Inside a humanoid robot's chest, one piece must hold both shoulder drives in line and join the lower frame to the neck; take the tops of the four lower rods as height zero, with their M6 threads at 70 mm to each side and 30 mm fore and aft. Each drive has a 78 mm barrel pointing inward on a lateral axis 64 mm up, a mounting face 142 mm from the middle and six M4 screws on a 94 mm circle, and it brings 42 N m of peak torque about its axis and 22 N m of bending from an arm held out sideways. It also carries four M6-tapped neck posts at 45 and 34 mm, a 76 x 70 mm circuit board with M3 fixings 67 x 61 mm apart, and two screws for the chest cover, 112 mm to each side, 67 mm forward and 18 mm up; leads with 13 mm plugs pass upward 56 mm to the left of the middle, and 30 are needed a year.

Two upright mounts joined by a floor make a channel, so I bend it from a single 5 mm sheet of 5052, which takes a 7.5 mm inside radius. Laser cutting and bending need no tooling at this volume.

The end flanges are 108 mm wide and rounded about the drive axis, with 78.3 mm holes for the barrels. The sideways arm bends each flange just above its fold, where the lowest screw hole leaves 102.6 mm of width: 22,000 / 427 = 51 MPa, low for this sheet.

Bends scatter, so the holes for the drives' clinch nuts and for the cover's screws are drilled in a jig after bending. The barrels have only 0.15 mm of room all round, so their holes are laser-cut to 76 mm and bored out to 78.3 mm in the same jig. That brings the centres of the two drives into line; their tilt follows the bends, so both end flanges are first checked to stand square to the floor within 0.5 degrees.

A third flange at the front, 32 mm high, takes the chest cover. A round relief of 5 mm radius at each of its ends separates its bend from those of the end flanges. A 30 mm hole lets the plugs through, with room for a grommet, and a second one mirrors it.

The model, in CadQuery:

```python
"""Shoulder bridge."""

import cadquery as cq

SHOULDER_Z = 976
MOUNT_Z = -34
BARREL_D = 78
MOUNT_BOLTS = 94
SHOULDER_SEAT = 176
TRUNK_WAY = 30
YOKE_WAY_X = 56
YOKE_Z = 912
RODS = (70, 30)
POSTS = (45, 34)
YOKE_HALF, YOKE_FRONT, YOKE_SHEET, YOKE_BEND, YOKE_SCREWS = 54, 67, 5, 7.5, (112, 18)
YOKE_LIP_X, YOKE_RELIEF_R = 119, 5  # the front flange's ends, and the round relief at each
CHEST_BOARD = (76, 70)
CLEAR = {2: 2.4, 3: 3.4, 4: 4.5, 5: 5.5, 6: 6.6, 8: 9, 10: 11}
CLINCH = {4: (5.4, 7.9), 5: (6.4, 8.7)}  # shank, body
STANDOFF_D = 4.2


def paired(points):
    return [(side * x, y) for x, y in points for side in (1, -1)]


def four(x, y):
    return [(x, y), (-x, y), (-x, -y), (x, -y)]


def board_points(size):
    return four(size[0] / 2 - 4.5, size[1] / 2 - 4.5)


YOKE_REACH, YOKE_RISE = SHOULDER_SEAT + MOUNT_Z, SHOULDER_Z - YOKE_Z

t, outer = YOKE_SHEET, YOKE_SHEET + YOKE_BEND
flat, crest = YOKE_REACH - outer, YOKE_RISE + YOKE_HALF

# The sheet with a flange folded up at each shoulder
channel = (
    cq.Workplane("XZ")
    .moveTo(-YOKE_REACH, crest)
    .lineTo(-YOKE_REACH, outer)
    .tangentArcPoint((-flat, 0), relative=False)
    .lineTo(flat, 0)
    .tangentArcPoint((YOKE_REACH, outer), relative=False)
    .lineTo(YOKE_REACH, crest)
    .lineTo(YOKE_REACH - t, crest)
    .lineTo(YOKE_REACH - t, outer)
    .tangentArcPoint((flat, t), relative=False)
    .lineTo(-flat, t)
    .tangentArcPoint((t - YOKE_REACH, outer), relative=False)
    .lineTo(t - YOKE_REACH, crest)
    .close()
    .extrude(YOKE_HALF, both=True)
)

# Round ends of the shoulder flanges
crown = (
    cq.Workplane("YZ")
    .moveTo(-YOKE_HALF, 0)
    .lineTo(-YOKE_HALF, YOKE_RISE)
    .threePointArc((0, crest), (YOKE_HALF, YOKE_RISE))
    .lineTo(YOKE_HALF, 0)
    .close()
    .extrude(YOKE_REACH + 1, both=True)
)

barrels = (
    cq.Workplane("YZ", origin=(0, 0, YOKE_RISE))
    .circle((BARREL_D + 0.3) / 2)
    .extrude(YOKE_REACH + 1, both=True)
)
mounts = (
    cq.Workplane("YZ", origin=(0, 0, YOKE_RISE))
    .polarArray(MOUNT_BOLTS / 2, 30, 360, 6)
    .circle(CLINCH[4][0] / 2)
    .extrude(YOKE_REACH + 1, both=True)
)
reliefs = (
    cq.Workplane("XY")
    .pushPoints(paired([(YOKE_LIP_X + YOKE_RELIEF_R, -YOKE_HALF)]))
    .circle(YOKE_RELIEF_R)
    .extrude(t)
)

# The front flange
lip_z = YOKE_SCREWS[1] + 14
lip = (
    cq.Workplane("YZ")
    .moveTo(-YOKE_HALF, 0)
    .lineTo(outer - YOKE_FRONT, 0)
    .tangentArcPoint((-YOKE_FRONT, outer), relative=False)
    .lineTo(-YOKE_FRONT, lip_z)
    .lineTo(t - YOKE_FRONT, lip_z)
    .lineTo(t - YOKE_FRONT, outer)
    .tangentArcPoint((outer - YOKE_FRONT, t), relative=False)
    .lineTo(-YOKE_HALF, t)
    .close()
    .extrude(YOKE_LIP_X, both=True)
    .edges("|Y")
    .edges(">Z")
    .fillet(2 * t)
)
cover_screws = (
    cq.Workplane("XZ", origin=(0, -YOKE_FRONT, 0))
    .pushPoints(paired([YOKE_SCREWS]))
    .circle(CLEAR[4] / 2)
    .extrude(-t)
)

# Holes through the sheet
sheet_holes = (
    cq.Workplane("XY")
    .pushPoints(four(*RODS) + four(*POSTS))
    .circle(CLEAR[6] / 2)
    .pushPoints(board_points(CHEST_BOARD))
    .circle(STANDOFF_D / 2)
    .pushPoints(paired([(YOKE_WAY_X, 0)]))
    .circle(TRUNK_WAY / 2)
    .extrude(t)
)

result = (
    channel.intersect(crown)
    .cut(barrels)
    .cut(mounts)
    .cut(reliefs)
    .union(lip)
    .cut(cover_screws)
    .cut(sheet_holes)
)
```
